The fork joins a crawler's roll spindle to its panning camera pod. Datum: where the axes cross; y rearward, x along the pan axis.

- Spindle: 19 mm spigot, 8 long, shoulder at y 75; 2 mm key; O-ring in its end; two opposite conical dimples 3.15 mm from the shoulder. An oval plug, 10.6 × 8 × 3, sits beyond it.
- Pod: 51 mm wide, pans 135° each way; its corners come to y 50.1.
- Pan bearings: 20 × 27 × 4, inner faces at x ±29.3; an O-ring on each 20 mm trunnion seals inboard of them.
- Gears outside the left arm: axles at y 20.5 and 41. The motor, 13 × 47 mm, has its shaft 20 mm from the latter.
- Both sides get sealed covers, each with a cap at y 41 whose 8 mm stub and M3 screw end in the arm.
- Pan stop: a self-sealing M3 × 8 screw through the right arm at y 20.5, its tip in a slot in the pod.
- Gas valve: M5, on top at y 63.
- Roll torque 1.2 N m; 0.3 kg lamp on the pod.
- Gas-tight in sewage; 150 a year.

Both bearing seats must line up with each other and stand square to the spindle bore, so the fork is one piece of 6061-T6, milled from a larger block to 67 × 55 × 100 mm.

The gap is 52 mm, 0.5 mm clear of the pod on each side, and its root stands at y 50.7. Each arm is 7.5 mm thick, which is what the seals need: 4.2 mm of bearing seat and 3.3 mm of O-ring bore. A 30° lead-in lets the ring enter uncut.

The motor lies across the solid base, 9 mm off the roll axis, with 1.6 mm of wall to the gap. Wire ways cross the base beside it.

Two M4 cone-point screws hold the spindle. Their holes lie 3.3 mm from the rear face, 0.15 mm past the dimples, so tightening draws the fork onto the O-ring. The key slot sets the angle before the plug's pins meet. Cord grooves and nine M2.5 threads a side take the covers.

CAD program (FreeCAD, mm):

```python
"""Fork. The pan axis lies at y -146 here, so each y is the brief's less 146."""

import FreeCAD as App
import Part
from FreeCAD import Vector
from math import acos, atan2, cos, degrees, dist, hypot, radians, sin, sqrt, tan

UP = Vector(0, 0, 1)
DOWN = Vector(0, 0, -1)
AFT = Vector(0, 1, 0)
SIDES = (1, -1)  # the crawler's left, then its right
PITCH = {1.6: 0.35, 2: 0.4, 2.5: 0.45, 3: 0.5, 4: 0.7, 5: 0.8, 6: 1, 8: 1.25}
CLEAR = {1.6: 1.8, 2: 2.2, 2.5: 2.7, 3: 3.4, 4: 4.5, 5: 5.5}
COUNTERBORE = {2: 4.2, 2.5: 4.8, 3: 6}
GROOVE_W = 2
GROOVE_D = 1.15
GROOVE_OFF = 1.9
RING_LEAD = 30
PRESS = 0.02
SNUG = 0.01
LEAD = 0.3
PAN_BEARING = (20, 27, 4)
PAN_MOTOR = dict(d=13, length=47, pilot=6, shaft=3, out=7.6, thread=1.6, circle=9.5, angles=(0, 180))
HEAD_M = 0.5
HEAD_PINION = 20
HEAD_GEAR = 60
HEAD_IDLER = 22
ROLL_MOTOR_Z = HEAD_M * (HEAD_PINION + HEAD_GEAR) / 2
SPIGOT_D = 19
SPIGOT_L = 8
HEAD_LOCK = (4, 10)
HEAD_LOCK_SET = 3.3
KEY_SLOT = (2.1, 7, 11.5)
HEAD_PLUG = (10.6, 8)
HEAD_PLUG_L = 3
PAN_Y = -146
FORK_X, FORK_GAP, FORK_R, FORK_REAR, FORK_ROOT, FORK_FILLET = 33.5, 26, 27.5, -71, -95.3, 4.2
FORK_NOSE_R, FORK_BLEND_Y, FORK_BLEND_R = 25, -100, 60
CHEEK_STUB = 8
PAN_STEP = HEAD_M * (HEAD_GEAR + HEAD_IDLER) / 2
SMALL_IDLER_Y, BIG_IDLER_Y, PAN_MOTOR_Z = PAN_Y + PAN_STEP, PAN_Y + 2 * PAN_STEP, -9
PAN_MOTOR_Y = BIG_IDLER_Y + sqrt(ROLL_MOTOR_Z**2 - PAN_MOTOR_Z**2)
CHEEK_ROOF = 37.4
CHEEK_ROOM_R = 16.3
CHEEK_BAY_R = 7
STUB_SEAT = 0.7
PAN_MOTOR_X = 29.5
CHEEK_SCREWS = [(-75, 0)] + [(y, s * z) for y, z in ((-161.5, 15.5), (-125.5, 15.5), (-97.5, 23.5), (-75, 23.5)) for s in SIDES]
PAN_BEARING_X = 29.3
PAN_SEAL_BORE = 20.1
PAN_PIN = (3, 8)
STOP_SCREW = (3, 8)
STOP_SINK = 1.8
PAN_SEAL_MOUTH = 21.2
PAN_RELIEF = 23.5
FORK_WIRE_WAY = 7.5
CROSS_WAY_Z = 7.5
HEAD_VALVE_Y, VALVE_SPOT, HEAD_LOCK_Y, HEAD_JOINT_Y = -83, (20, 0.5), FORK_REAR - HEAD_LOCK_SET, FORK_REAR - SPIGOT_L
POD_FRONT = -185


def side(s):
    return Vector(s, 0, 0)


def polar(r, angle, centre=(0, 0)):
    return centre[0] + r * cos(radians(angle)), centre[1] + r * sin(radians(angle))


def on_x(x, spots):
    return [(x, y, z) for y, z in spots]


def arc(*points):
    """An arc through three (y, z) points."""
    return Part.Arc(*[Vector(*p) for p in on_x(0, points)]).toShape()


def line(*points):
    """A line between two (y, z) points."""
    return Part.LineSegment(*[Vector(*p) for p in on_x(0, points)]).toShape()


def belt(*circles):
    """The outline round circles (a, b, radius) taken anticlockwise; a negative radius is a hollow corner, 0 a sharp one."""
    lines = []
    for (a0, b0, r0), (a1, b1, r1) in zip(circles, circles[1:] + circles[:1]):
        angle = degrees(atan2(b1 - b0, a1 - a0) - acos((r0 - r1) / hypot(a1 - a0, b1 - b0)))
        lines.append((polar(r0, angle, (a0, b0)), polar(r1, angle, (a1, b1)), angle))
    edges = []
    for (a, b, r), before, after in zip(circles, lines[-1:] + lines, lines):
        turn = (after[2] - before[2]) % 360 - 360 * (r < 0)
        if r:
            edges.append(arc(before[1], polar(r, before[2] + turn / 2, (a, b)), after[0]))
        edges.append(line(after[0], after[1]))
    return Part.Face(Part.Wire(edges))


def scalloped(circles, valleys, grow):
    """The outline round circles (centre, radius) taken anticlockwise, with a hollow arc from each to the next."""
    hollows = []
    for (c0, r0), (c1, r1), v in zip(circles, circles[1:] + circles[:1], valleys):
        span = dist(c0, c1)
        out = degrees(atan2(c1[1] - c0[1], c1[0] - c0[0]) - acos(((r0 + v) ** 2 + span**2 - (r1 + v) ** 2) / (2 * span * (r0 + v))))
        centre = polar(r0 + v, out, c0)
        hollows.append((out, degrees(atan2(centre[1] - c1[1], centre[0] - c1[0])), c1, r1, v, centre))
    edges = []
    for (c, r), before, (out, into, c1, r1, v, centre) in zip(circles, hollows[-1:] + hollows, hollows):
        edges.append(arc(polar(r + grow, before[1], c), polar(r + grow, before[1] + (out - before[1]) % 360 / 2, c), polar(r + grow, out, c)))
        middle = polar(grow - v, out - (out - into) % 360 / 2, centre)
        edges.append(arc(polar(r + grow, out, c), middle, polar(r1 + grow, into, c1)))
    return Part.Face(Part.Wire(edges))


def groove(opening):
    """The seal groove round an opening, which is a function of how far its outline is grown."""
    outer, inner = opening(GROOVE_OFF + GROOVE_W / 2), opening(GROOVE_OFF - GROOVE_W / 2)
    return outer.cut(inner).Faces[0]


def across(face, x0, x1):
    return face.translated(Vector(min(x0, x1), 0, 0)).extrude(Vector(abs(x1 - x0), 0, 0))


def along(face, y0, y1):
    return face.translated(Vector(0, min(y0, y1), 0)).extrude(Vector(0, abs(y1 - y0), 0))


def holes(mouths, way, d, depth):
    """Holes into a face that looks along way."""
    return [Part.makeCylinder(d / 2, depth, Vector(*mouth), way * -1) for mouth in mouths]


def tapped(mouths, way, m, grip):
    """Blind threads for screws that reach grip deep."""
    pitch = PITCH[m]
    return holes(mouths, way, m, round(grip + 1.6 * pitch, 1)) + holes(mouths, way, m - pitch, round(grip + 3.3 * pitch, 1))


def reamed(mouths, way, d, depth):
    return holes(mouths, way, d, depth) + holes(mouths, way, round(d - 0.2, 1), depth + 0.6)


def seat(mouths, way, d, depth):
    """A bore with a lead-in."""
    return holes(mouths, way, d, depth) + cones(mouths, way, d + 2 * LEAD, d)


def taper(wide, narrow, angle):
    """How long a cone between two diameters is, at an angle to its axis."""
    return (wide - narrow) / 2 / tan(radians(angle))


def cones(mouths, way, wide, narrow, angle=45):
    return [Part.makeCone(wide / 2, narrow / 2, taper(wide, narrow, angle), Vector(*mouth), way * -1) for mouth in mouths]


def slot(length, width, x=0):
    """A slot that lies along x, centred on x."""
    a, r = (length - width) / 2, width / 2
    return Part.Face(Part.Wire([
        Part.Arc(Vector(x + a, 0, -r), Vector(x + a + r, 0, 0), Vector(x + a, 0, r)).toShape(),
        Part.LineSegment(Vector(x + a, 0, r), Vector(x - a, 0, r)).toShape(),
        Part.Arc(Vector(x - a, 0, r), Vector(x - a - r, 0, 0), Vector(x - a, 0, -r)).toShape(),
        Part.LineSegment(Vector(x - a, 0, -r), Vector(x + a, 0, -r)).toShape(),
    ]))


def motor_holes(motor, centre=(0, 0)):
    return [polar(motor["circle"] / 2, angle, centre) for angle in motor["angles"]]


def cheek_side():
    z, blend = FORK_R, FORK_BLEND_R
    return belt((PAN_Y, 0, FORK_NOSE_R), (FORK_BLEND_Y, blend - z, blend), (FORK_REAR, -z, 0), (FORK_REAR, z, 0), (FORK_BLEND_Y, z - blend, blend))


def cheek_room(grow=0):
    pan, idler = ((PAN_Y, 0), CHEEK_ROOM_R), ((BIG_IDLER_Y, 0), CHEEK_ROOM_R)
    return scalloped([pan, idler, ((PAN_MOTOR_Y, PAN_MOTOR_Z), CHEEK_BAY_R), ((PAN_MOTOR_Y, -PAN_MOTOR_Z), CHEEK_BAY_R), idler], [12, 6, 8, 6, 12], grow)


PAN_SCREWS = motor_holes(PAN_MOTOR, (PAN_MOTOR_Y, PAN_MOTOR_Z))
PAN_PIN_X = CHEEK_ROOF - 0.2 - PAN_PIN[1]

fork = across(cheek_side(), -FORK_X, FORK_X)
gap = Part.makeBox(2 * FORK_GAP, FORK_ROOT - POD_FRONT, 2 * FORK_R, Vector(-FORK_GAP, POD_FRONT, -FORK_R))
gap = gap.makeFillet(FORK_FILLET, [e for e in gap.Edges if e.BoundBox.ZLength > FORK_R])

cuts = [gap]
for s in SIDES:
    cuts.append(across(groove(cheek_room), s * (FORK_X - GROOVE_D), s * FORK_X))
    cuts += seat([(s * FORK_X, PAN_Y, 0)], side(s), PAN_BEARING[1] - SNUG, FORK_X - PAN_BEARING_X)
    cuts += holes([(s * PAN_BEARING_X, PAN_Y, 0)], side(s), PAN_RELIEF, LEAD)
    cuts += holes([(s * PAN_BEARING_X, PAN_Y, 0)], side(s), PAN_SEAL_BORE, PAN_BEARING_X - FORK_GAP)
    cuts += cones([(s * (PAN_BEARING_X - LEAD), PAN_Y, 0)], side(s), PAN_SEAL_MOUTH, PAN_SEAL_BORE, RING_LEAD)
    cuts += holes([(s * FORK_X, BIG_IDLER_Y, 0)], side(s), CHEEK_STUB, STUB_SEAT)
    cuts += tapped([(s * (FORK_X - STUB_SEAT), BIG_IDLER_Y, 0)], side(s), 3, 3.8)
    cuts += tapped(on_x(s * FORK_X, CHEEK_SCREWS), side(s), 2.5, 3.8)
cuts += reamed([(FORK_X, SMALL_IDLER_Y, 0)], side(1), PAN_PIN[0] - PRESS, FORK_X - PAN_PIN_X)
cuts += holes([(-FORK_X, SMALL_IDLER_Y, 0)], side(-1), STOP_SCREW[0], FORK_X - FORK_GAP)
cuts += holes([(-FORK_X, SMALL_IDLER_Y, 0)], side(-1), COUNTERBORE[STOP_SCREW[0]], STOP_SINK)
cuts += holes([(-FORK_X, PAN_MOTOR_Y, PAN_MOTOR_Z)], side(-1), PAN_MOTOR["d"] + 0.2, FORK_X + PAN_MOTOR_X)
cuts += holes([(FORK_X, PAN_MOTOR_Y, PAN_MOTOR_Z)], side(1), PAN_MOTOR["d"] + 0.2, 2)
cuts += holes([(FORK_X, PAN_MOTOR_Y, PAN_MOTOR_Z)], side(1), PAN_MOTOR["pilot"], FORK_X - PAN_MOTOR_X)
cuts += holes(on_x(FORK_X, PAN_SCREWS), side(1), CLEAR[1.6], FORK_X - PAN_MOTOR_X)
cuts += holes([(-FORK_X, PAN_MOTOR_Y, CROSS_WAY_Z)], side(-1), 10, FORK_X + FORK_WIRE_WAY / 2)  # wire way
cuts += seat([(0, FORK_REAR, 0)], AFT, SPIGOT_D, SPIGOT_L)
cuts.append(along(slot(KEY_SLOT[2], KEY_SLOT[0], KEY_SLOT[2] / 2), FORK_REAR - KEY_SLOT[1], FORK_REAR))
cuts.append(along(slot(*HEAD_PLUG), HEAD_JOINT_Y - HEAD_PLUG_L, HEAD_JOINT_Y))
cuts += holes([(0, FORK_REAR, 0)], AFT, FORK_WIRE_WAY, 20)
for way in (UP, DOWN):
    cuts += holes([(0, HEAD_LOCK_Y, way.z * FORK_R)], way, HEAD_LOCK[0], FORK_R)
    cuts += holes([(0, HEAD_LOCK_Y, way.z * FORK_R)], way, CLEAR[4], 7)
cuts += holes([(0, HEAD_VALVE_Y, FORK_R)], UP, *VALVE_SPOT)
cuts += tapped([(0, HEAD_VALVE_Y, FORK_R - VALVE_SPOT[1])], UP, 5, 5)
cuts += holes([(0, HEAD_VALVE_Y, FORK_R)], UP, 2.5, FORK_R - CROSS_WAY_Z)

for tool in cuts:
    fork = fork.cut(tool)

result = fork.removeSplitter()
Part.show(result)
```
